The back and sides of a robot's mast need closing, to keep drips and leaves off the cables inside. Forty a year.

Heights are from the deck, x from the mast's middle. Two columns stand inside; their rear faces have M6 threads at x = ±80, heights 455, 670 and 1,470 mm. The green front channel ends in two lips that reach out to x = ±212; their rear faces are 263 mm ahead of the columns' rear faces. The mast is 1,640 mm high and gets a separate flat cap.

At the bottom, gussets stick out to the rear up to 308 mm high, the base plate is 370 mm wide, and cables go back into a housing up to 275 mm high. A collar 427 mm wide surrounds the mast. The four lower threads also hold the collar's back, which lies on the cover, and the lowest two an equipment plate behind that. The cover carries no load and has to come off to the rear, once housing, equipment plate and collar are off; the collar lifts off over the mast's top.

A cover without load that slides on from behind can be one U of thin sheet. It is 5052 aluminium, 2 mm, laser-cut and folded twice: 424 mm wide, 265 deep and 1,640 high. The flat blank is about 950 mm wide. The width matches the front lips, and leaves 3 mm in the collar.

The back lies on the columns and the front edges stop behind the lips, so the six screws that hold it also set its depth. Their holes are 7.5 mm, to allow for the columns' welding errors.

An opening 376 mm wide and 380 high at the foot lets gussets, base plate and cables through, and lets the cover come off past them. Its upper corners are rounded to 20 mm. The outside stays bright; the inside is painted.

The model, in build123d:

```python
"""Mast cover, where it stands on the robot: z counts from the floor, 330 mm under the deck; +y is the rear, and the columns' rear faces lie at y = -38."""

from build123d import *

UP = (0, 0, 1)
BACK = (0, 1, 0)
OVERSIZE = {4: 5.5, 6: 7.5}  # clearance holes that meet a welded part
SKIN = 2


def grid(xs, ys):
    return [(x, y) for x in xs for y in ys]


def pair(size):
    return (size, -size)


DECK_Z = 330
MAST_W = 424
MAST_FRONT = -303
MAST_BACK = -36
MAST_TOP = 1970
COLUMN_X = 80
FOOT_W = 370
COVER_SCREW_Z = (785, 1000, 1800)  # the lowest also hold the equipment plate
FROM_TOP = (Align.CENTER, Align.CENTER, Align.MAX)


def on(point, way):
    """The place at a point whose z axis points that way."""
    return Plane(origin=point, z_dir=way).location


def bore(points, out, d, depth):
    """Holes from points on a face that looks toward out."""
    with Locations(*[on(p, out) for p in points]):
        Cylinder(d / 2, depth, align=FROM_TOP, mode=Mode.SUBTRACT)


def outline(plane, points, radii=None):
    """A polygon on a plane; radii rounds the corners that it numbers."""
    with BuildSketch() as shape:
        with BuildLine():
            Polyline(*points, close=True)
        make_face()
        for k, r in (radii or {}).items():
            fillet(shape.vertices().sort_by_distance((*points[k], 0))[0], r)
    return plane * shape.sketch


def folded(plane, points, t, r=None):
    """The section of a bent sheet that lies to the left of a line; r is the inside radius."""
    line = [Vector(p) for p in points]
    ways = [(b - a).normalized() for a, b in zip(line, line[1:])]
    lefts = [Vector(-w.Y, w.X) for w in ways]
    inner = [p + (a + b) * (t / (1 + a.dot(b))) for p, a, b in zip(line, lefts[:1] + lefts, lefts + lefts[-1:])]
    radii = {}
    for k, (a, b) in enumerate(zip(ways, ways[1:]), 1):
        turns_left = a.cross(b).Z > 0
        radii[k], radii[2 * len(line) - 1 - k] = (r or t) + t * turns_left, (r or t) + t * (not turns_left)
    return outline(plane, [(p.X, p.Y) for p in line + inner[::-1]], radii)


half, front = MAST_W / 2, MAST_FRONT + SKIN
with BuildPart() as cover:
    section = [(half, front), (half, MAST_BACK), (-half, MAST_BACK), (-half, front)]
    extrude(folded(Plane.XY.offset(DECK_Z), section, SKIN), MAST_TOP - DECK_Z, dir=UP)
    with BuildSketch(Plane.XZ.offset(-MAST_BACK)):  # opens into the housing
        with Locations((0, DECK_Z)):
            RectangleRounded(FOOT_W + 6, 760, 20)
    extrude(amount=SKIN, mode=Mode.SUBTRACT)
    bore([(x, MAST_BACK, z) for x, z in grid(pair(COLUMN_X), COVER_SCREW_Z)], BACK, OVERSIZE[6], SKIN)

result = cover.part
```
